Please design the first bone of a prosthetic finger. Datum: knuckle axis; X to the fingertip, Z to the back of the hand, Y across.

It turns 90° about a 3 mm pin in a fixed lug, 7.9 mm wide over its bushes and 3.3 mm in radius. The lug's horn is 6.9 mm wide with square edges, ends in a radius of 2.2 mm and reaches 6.4 mm from the axis; seen from this part it sweeps from 30° to 120° above X. With the finger open, the underside of the crank's tail lands on a stop pad of the lug, 3.77 mm above the axis and behind x = -5.5. A push link, 1.5 mm thick, drives a 2 mm pin at (-5.8, 7.15) with 330 N. At x = 30 a second 3 mm pin carries the end segment, whose tongue is 7.7 mm wide over its bushes and 5.1 mm in radius; it presses back with 300 N and up with 76 N. A coupling link runs between the two joints inside this part.

Behind the knuckle, the hand's shell leaves a radius of 13.15 mm and a width of 11.8 mm. Visible, handled daily. Two per hand, 600 a year.

The part is a fork at both ends with a crank on top. I mill it from 7075 in four set-ups and polish it, since it shows.

It is 10.8 mm wide with an 8 mm gap, which leaves two cheeks of 1.4 mm. In front of the dome they carry 76 N × 21 mm = 1.6 N m and 300 N: about 75 MPa, far below the alloy's yield near 500 MPa. A web of 1.4 mm ties them together before the end joint and leaves the way below it free for the coupling link.

The crank is a rounded dome, 12.6 mm high. Its tail is swept to 12.8 mm radius and clears the shell by 0.35 mm. A 1.6 mm saw slot takes the push link. A pocket 6.6 mm high gives the horn room above. Its two rear corners and its rear top edge have a radius of 1 mm, from a 2 mm ball cutter. Rear corners of 1.6 mm, like those in front, would catch the horn's edges by 0.07 mm in the last 1.4° of the turn; these clear them by 0.17 mm. A sharp top edge would leave only 0.3 mm of metal at the drive pin's seat, too thin to ream and press a pin beside; the rounded one leaves 0.7 mm.

CAD program (CadQuery, mm):

```python
"""Short base segment."""

import math
import cadquery as cq

BASE_LENGTH = {"short": 30, "long": 38}  # knuckle to middle joint
FRAME_W, FORK_W, CHEEK_R = 10.8, 8, 3.8
DOME_REAR, DOME_FRONT, DOME_TOP, DOME_ROUND, DOME_SWEEP = -9.4, 9, 12.6, 5, 12.8
PIVOT_D = 3
FORK_TOP, HORN_POCKET, WEB = 4.8, (-4.6, 6.8, 6.6), (12.5, 6.4, 2.4)  # pocket: x from, x to, top; web: before the joint from, to, underside
CRANK, CRANK_ANGLE = 9.2, 129  # its lever is 7 at both ends of the stroke
PIN_SEAT = 2
LINK_SLOT = 1.6
TAIL_SLOT_END = -3.6
SAW_D = 25


def polar(r, angle):
    return r * math.cos(math.radians(angle)), r * math.sin(math.radians(angle))


def cross_bore(d, *points):
    return cq.Workplane("XZ").pushPoints(points).circle(d / 2).extrude(15, both=True)


CRANK_PIN = polar(CRANK, CRANK_ANGLE)
size = "short"

length, (pocket_from, pocket_to, pocket_top), (web_from, web_to, web_z) = BASE_LENGTH[size], HORN_POCKET, WEB
pocket = (
    cq.Workplane("XY")
    .center((pocket_from + pocket_to) / 2, 0)
    .rect(pocket_to - pocket_from, FORK_W)
    .extrude(pocket_top)
    .edges("|Z and >X")
    .fillet(1.6)
    .faces("<X")
    .edges("not <Z")
    .fillet(1)  # the rear corners clear the horn's edges, the top edge leaves a wall at the drive pin
)

dome = (
    cq.Workplane("XY", origin=(0, 0, CHEEK_R))
    .center((DOME_REAR + DOME_FRONT) / 2, 0)
    .slot2D(DOME_FRONT - DOME_REAR, FRAME_W)
    .extrude(DOME_TOP - CHEEK_R)
    .faces(">Z")
    .edges()
    .fillet(DOME_ROUND)
)
# the dome's tail passes under the rim of the back shell
sweep = (
    cq.Workplane("XZ")
    .polyline([(-15, CHEEK_R), (0, CHEEK_R), (0, 15), (-15, 15)])
    .close()
    .extrude(FRAME_W, both=True)
    .cut(cq.Workplane("XZ").circle(DOME_SWEEP).extrude(2 * FRAME_W, both=True))
)

cheeks = (
    cq.Workplane("XZ")
    .moveTo(-CHEEK_R, CHEEK_R)
    .lineTo(length, CHEEK_R)
    .threePointArc((length + CHEEK_R, 0), (length, -CHEEK_R))
    .lineTo(0, -CHEEK_R)
    .threePointArc(polar(CHEEK_R, 225), (-CHEEK_R, 0))
    .close()
    .extrude(FRAME_W / 2, both=True)
)
fork = (
    cq.Workplane("XZ")
    .polyline([
        (-5, -5),
        (length + 5, -5),
        (length + 5, FORK_TOP),
        (length - web_to, FORK_TOP),
        (length - web_to, web_z),
        (length - web_from, web_z),
        (length - web_from, FORK_TOP),
        (0, FORK_TOP),
        (0, CHEEK_R),
        (-5, CHEEK_R),
    ])
    .close()
    .extrude(FORK_W / 2, both=True)
)
tail_slot = (
    cq.Workplane("XZ")
    .center(TAIL_SLOT_END - SAW_D / 2, CRANK_PIN[1])
    .circle(SAW_D / 2)
    .extrude(LINK_SLOT / 2, both=True)
)

result = (
    dome.cut(sweep)
    .union(cheeks)
    .cut(fork)
    .cut(pocket)
    .cut(tail_slot)
    .cut(cross_bore(PIVOT_D, (0, 0), (length, 0)))
    .cut(cross_bore(PIN_SEAT, CRANK_PIN))
)
```
